- Keeps grit and splashed mud out of a telescopic boom, where plastic pads slide dry inside.
- It sits at the open end of the outer tube: 45 mm square outside, 35 mm inside, cut off square.
- The inner tube, 30 mm square, slides through on the same axis, with 0.1 mm of play to each side. Stroke 300 mm at 15 mm/s.
- When the boom is drawn in, the nearest fitting on the inner tube stops 6 mm from the outer tube's end.
- The actuator has force to spare, but the wiper must not grab or roll over.
- Rain, sun, mud, from frost to summer heat.
- Needed: 150 a year.

A flat rubber frame on the tube's end does this without a groove or a holder. EPDM stands sun, frost and water.

The outside is 43 mm square, 1 mm inside the tube's edge all round, so that nothing catches and peels it. That leaves 4 mm of the 5 mm wall as a bonding face. The opening is 29 mm square, so that the lip overlaps the sliding tube by 0.5 mm all round. An opening of 30 mm, the same as the tube, is too wide: nothing presses the lip on the tube, and the play alone opens a gap of 0.1 mm on one side, to which the tolerances of the cut and the tube add. With the smaller opening the play still leaves an overlap of 0.4 mm on that side, from which these tolerances are taken. The free lip is 3 mm wide and 2 mm thick, short enough not to roll over when the tube reverses.

At 2 mm the wiper also leaves 4 mm to the nearest fitting when the boom is drawn in. It is laser-cut from sheet, which needs no die for 150 pieces, and glued on.

CAD program (FreeCAD, mm):

```python
"""Boom wiper. x runs along the boom from its pivot; the outer tube's open end is at x = 558."""

import FreeCAD as App
import Part
from FreeCAD import Vector

OUTER = 45
OUTER_X = (-22, 558)
INNER = 30
WIPER_T = 2
WIPER_LAP = 0.5  # the lip, drawn free, overlaps the inner tube so far all round


def block(x, y, z, r=0):
    """A box between coordinates, with its edges along x rounded."""
    box = Part.makeBox(x[1] - x[0], y[1] - y[0], z[1] - z[0], Vector(x[0], y[0], z[0]))
    if r:
        edges = [e for e in box.Edges if abs(e.tangentAt(e.FirstParameter).x) > 0.99]
        box = box.makeFillet(r, edges)
    return box


def both(half, middle=0):
    return middle - half, middle + half


thick = (OUTER_X[1], OUTER_X[1] + WIPER_T)
wiper = block(thick, both(OUTER / 2 - 1), both(OUTER / 2 - 1), 1)
wiper = wiper.cut(block(thick, both(INNER / 2 - WIPER_LAP), both(INNER / 2 - WIPER_LAP)))

result = wiper
Part.show(result)
```
